- Links four neighbouring pouch cells in an oil-filled battery: two in parallel, in series with the next two.
- The cells' terminal blocks stand in a row at 17 mm pitch. Each is 30 mm wide across the row and 10 mm along it, with an M4 thread 8 mm deep in its middle.
- Screws are M4 × 8.
- The next bar in the same row starts with the following block, and differs by up to 8.4 V. They may not touch.
- A thin sensing wire is soldered on.
- Current: 5 A at most.
- Clean oil at sea pressure, 2 to 50 °C.
- 12 a year.

Current hardly matters: at a screw hole 25.5 × 2 mm of copper carry 5 A at 0.1 A/mm². The terminals set the shape instead.

The bar is 30 mm wide, to lie on the full width of each block. Four blocks take up 68 mm of the row; the bar is 64 mm long, which leaves 4 mm of oil to the next one and still covers the end blocks with 1.5 mm to spare. At 2 mm thick it leaves 6 mm of each screw in the thread, one and a half diameters.

Four holes of 4.5 mm at 17 mm pitch give the screws 0.25 mm each way for uneven cells. The flat between the middle two has room for the sensing wire.

It is laser-cut from copper sheet with 2 mm corner radii and tumbled, because a burr could work loose in the oil. Copper stays bright there, so it needs no plating.

CAD program (CadQuery, mm):

```python
"""Busbar."""

import cadquery as cq

CLEAR = {2: 2.4, 3: 3.4, 4: 4.5, 5: 5.5, 6: 6.6, 8: 9, 10: 11, 12: 13, 20: 22}  # clearance holes for metric screws
CELL_T = 14
TAB_W = 30
BUSBAR_T = 2
CELL_GAP = 3
CELL_PITCH = CELL_T + CELL_GAP
tabs = 4

result = (
    cq.Workplane("XY")
    .rect(TAB_W, tabs * CELL_PITCH - 4)
    .extrude(BUSBAR_T)
    .edges("|Z")
    .fillet(2)
    .faces(">Z")
    .workplane(origin=(0, 0, BUSBAR_T))
    .rarray(1, CELL_PITCH, 1, tabs)
    .hole(CLEAR[4])
)
```
